Design the support for the chute that carries finished bobbins off the machine's deck.

The deck leans 30° and the chute climbs 10.5° from it, so that it still falls at 19.5°. Measured downhill from the nest's axis, the chute's underside leaves the deck's surface at 28 mm. The chute is a stainless channel 110 wide and 615 long, weighing 1.2 kg, and may hold a few hundred grams of parts. The deck offers two M5 threads at 308 mm, 75 mm each side of the centre line. They must be reachable from above with the chute in place.

One is needed for each machine, 60 a year.

The chute's middle lies about 330 mm down the deck, so the upright stands there and carries nearly the whole weight.

Two bends in 2 mm stainless sheet make the piece. A 40 mm foot lies on the deck, the upright rises 56 mm, and a top flange, 35 mm long in plan, follows the chute's 10.5°, so the chute lies flat on it and can be welded. Stainless steel joins to the chute without a change of metal, and needs no paint.

The foot is 176 mm wide to take the screws at ±75 mm, outside the chute's ±55, where a key reaches them from above. Over the foot the upright tapers to 100 mm, so that neither it nor the flange sticks out beside the chute.

The part in build123d (millimetres):

```python
"""Chute stand."""

import math
from build123d import *

CHUTE_X = 28
CHUTE_RISE = 10.5
STAND_X = 330
CLEAR = {3: 3.4, 4: 4.5, 5: 5.5, 6: 6.6, 8: 9, 10: 11, 12: 13.5, 16: 17.5}
Z = Vector(0, 0, 1)
CUTS = Mode.SUBTRACT


def frame(origin, z_dir, x_dir=None):
    return Location(Plane(origin=Vector(origin), x_dir=x_dir, z_dir=Vector(z_dir)))


def grid(x_pitch, y_pitch, centre=(0, 0)):
    """The corners of a rectangle; a pitch of 0 gives a pair."""
    return [(centre[0] + i * x_pitch / 2, centre[1] + j * y_pitch / 2) for i in ((-1, 1) if x_pitch else (0,)) for j in ((-1, 1) if y_pitch else (0,))]


def on_z(points, z):
    return [(a, b, z) for a, b in points]


def at(base, points, way=None):
    """Places at the points of a frame, each with its z along way."""
    return [base * (frame(p, way) if way else Pos(*p)) for p in points]


WORLD = Location()
STAND_SCREWS = grid(0, 150, (STAND_X - 22, 0))


def prism(points, low, high, plane=Plane.XY, corner=0, mode=Mode.ADD):
    """An outline on a plane, extruded from low to high along its normal; a point's third number is the radius of that corner."""
    with BuildSketch(plane.offset(low)) as outline:
        Polygon(*[p[:2] for p in points], align=None)
        if corner:
            fillet(outline.vertices(), corner)
        for x, y, radius in (p for p in points if len(p) == 3):
            fillet(outline.vertices().sort_by_distance((x, y))[0], radius)
    extrude(outline.sketch, high - low, dir=plane.z_dir, mode=mode)


def holes(steps, points, way, lead=0, point=False):
    """Stepped holes from the points along way; steps: (diameter, depth) from the mouth inward."""
    profile, depth = [(0, 0)], 0
    for d, deep in steps:
        profile += [(d / 2 + lead, 0), (d / 2, lead), (d / 2, deep)] if lead and not depth else [(d / 2, depth), (d / 2, deep)]
        depth = deep
    profile.append((0, depth + point * steps[-1][0] / 2 / math.tan(math.radians(59))))
    tool = Solid.revolve(Face(Wire.make_polygon([(r, 0, z) for r, z in profile])), 360, Axis.Z)
    with Locations(*at(WORLD, points, way)):
        add(tool, mode=CUTS)


def drill(d, points, depth, way=-Z, lead=0):
    holes([(d, depth)], points, way, lead)


def fold(path, t, plane, low, high):
    """Sheet of thickness t to the right of the path, bent with an inner radius of t, extruded along the plane's normal."""
    path = [Vector(p) for p in path]
    ways = [(b - a).normalized() for a, b in zip(path, path[1:])]
    rights = [w.cross(Z) for w in ways]
    mitres = [rights[0], *[(a + b) / (1 + a.dot(b)) for a, b in zip(rights, rights[1:])], rights[-1]]
    inner = [p + m * t for p, m in zip(path, mitres)]
    with BuildSketch(plane.offset(low)) as section:
        Polygon(*[(p.X, p.Y) for p in path + inner[::-1]], align=None)
        for k in range(1, len(path) - 1):
            left_turn = ways[k - 1].cross(ways[k]).Z > 0
            for corner, radius in ((path[k], t if left_turn else 2 * t), (inner[k], 2 * t if left_turn else t)):
                fillet(section.vertices().sort_by_distance(corner)[0], radius)
    extrude(section.sketch, high - low, dir=plane.z_dir)


rise = math.tan(math.radians(CHUTE_RISE))
with BuildPart() as stand:
    fold([(STAND_X - 40, 2), (STAND_X, 2), (STAND_X, (STAND_X - CHUTE_X) * rise), (STAND_X + 35, (STAND_X + 35 - CHUTE_X) * rise)], 2, Plane.XZ, -88, 88)
    for side in (-1, 1):
        prism([(side * 90, 8), (side * 50, 30), (side * 50, 80), (side * 90, 80)], STAND_X - 1, STAND_X + 50, Plane.YZ, mode=CUTS)
    drill(CLEAR[5], on_z(STAND_SCREWS, 2), 2)

result = stand.part
```
